A quadcopter's foam body sits over a hub and must be held down without screws in the foam. This piece does that from above. Datum: craft centre, floor z = 0.

- Foam seat: a ledge at z = 68.3, bore Ø71.4, in a recess of Ø76.4 that is open upward.
- Hub: four posts at x = ±29.5, y = ±12 mm. Each has a seat at z = 60 in a cup 0.8 mm deep and Ø3.9 at its foot. 1.7 x 8 mm tapping screws come up through them, with their heads bearing at z = 58.8.
- Squeeze the foam by 0.3 mm all round.
- Keep the middle open, at least Ø60 apart from the posts, for wiring and for backing the piece by hand during screwing.
- Stay in the foam, at its angle, when the body is lifted off for repair.
- Indoor and garden use; 60,000 a year.

The load is only a light squeeze on foam, spread over a full circle, so a thin ABS moulding is enough. It is a ring of Ø76 and 1 mm thick with a Ø67 opening. Its underside lies at z = 68, which gives the 0.3 mm squeeze on a ledge at 68.3.

A spigot 2 mm deep goes into the foam's bore. At its root it measures Ø72.2 against Ø71.4, so the foam grips it by 0.4 mm a side and keeps the ring when the body comes off.

Four bosses reach down 8 mm to the posts' seats at z = 60. They stop hard there, so the screws can't crush the foam further, and the cups set the ring's angle. The bosses stand partly inside the opening, so a round pad ties each one to the rim. The screw pilots run right through. All of it parts in two directions under the rim.

The model, in OpenSCAD:

```openscad
// Upper cover. A ring over the board's well: its rim presses the hull on the hub, and its spigot stays in the foam when the hull is lifted.
//
// Drawn in the hub's axes: on the craft it stands turned by HUB_TURN about z, which brings its bosses to x = ±29.5, y = ±12.

$fn = 180;

HUB_TURN = 45;
WALL = 1.2;  // of the mouldings
THIN_WALL = 1;
DRAFT = 1;
SLIGHT_DRAFT = 0.6;
DRAFTED_PILOT = 1.4;
BOSS_D = 3.8;
ROOT_FILLET = 0.4;
LEDGE_R = 35.7;
LID_R = 38;
LID_OPENING = 67;
LEDGE_Z = 68;
FOAM_GRIP = 0.4;
POST_AT = [29.5, 12];
POST_Z = 60;

SPIGOT_H = 2;
SPIGOT_DRAFT = 5;
BORE_DRAFT = 3;
eps = 0.01;

// A boss or core pin of diameter d at height root, which tapers toward height tip.
module peg(d, root, tip, draft = DRAFT) {
    length = abs(tip - root);
    r_tip = d / 2 - length * tan(draft);
    translate([0, 0, min(root, tip)])
        cylinder(h = length, r1 = tip > root ? d / 2 : r_tip, r2 = tip > root ? r_tip : d / 2);
}

// Places its children at the four bosses, in the coordinates of hub and board.
module at_posts() {
    rotate([0, 0, -HUB_TURN])
        for (x = [-1, 1], y = [-1, 1])
            translate([x * POST_AT[0], y * POST_AT[1], 0])
                children();
}

// Rim and spigot, with a fillet at the root of the spigot's inner wall.
module ring() {
    spigot_r = LEDGE_R + FOAM_GRIP;
    bore_r = spigot_r - WALL - 0.05;
    top = LEDGE_Z + THIN_WALL;
    bottom = LEDGE_Z - SPIGOT_H;
    fillet_r = bore_r - SPIGOT_H * tan(BORE_DRAFT)
        - ROOT_FILLET * (1 - sin(BORE_DRAFT)) / cos(BORE_DRAFT);
    steps = 12;

    rotate_extrude()
        polygon(concat(
            [
                [LID_OPENING / 2, LEDGE_Z],
                [LID_OPENING / 2 + THIN_WALL * tan(DRAFT), top],
                [LID_R - THIN_WALL * tan(DRAFT), top],
                [LID_R, LEDGE_Z],
                [spigot_r, LEDGE_Z],
                [spigot_r - SPIGOT_H * tan(SPIGOT_DRAFT), bottom],
                [bore_r, bottom]
            ],
            [
                for (i = [0 : steps])
                    let (a = BORE_DRAFT + (90 - BORE_DRAFT) * i / steps)
                    [fillet_r + ROOT_FILLET * cos(a), LEDGE_Z - ROOT_FILLET + ROOT_FILLET * sin(a)]
            ]
        ));
}

difference() {
    union() {
        ring();
        at_posts() {
            peg(BOSS_D + 0.3, LEDGE_Z, POST_Z);
            peg(2 * BOSS_D, LEDGE_Z, LEDGE_Z + THIN_WALL);
        }
    }
    at_posts()
        peg(DRAFTED_PILOT, POST_Z - eps, LEDGE_Z + THIN_WALL + eps, SLIGHT_DRAFT);
}
```
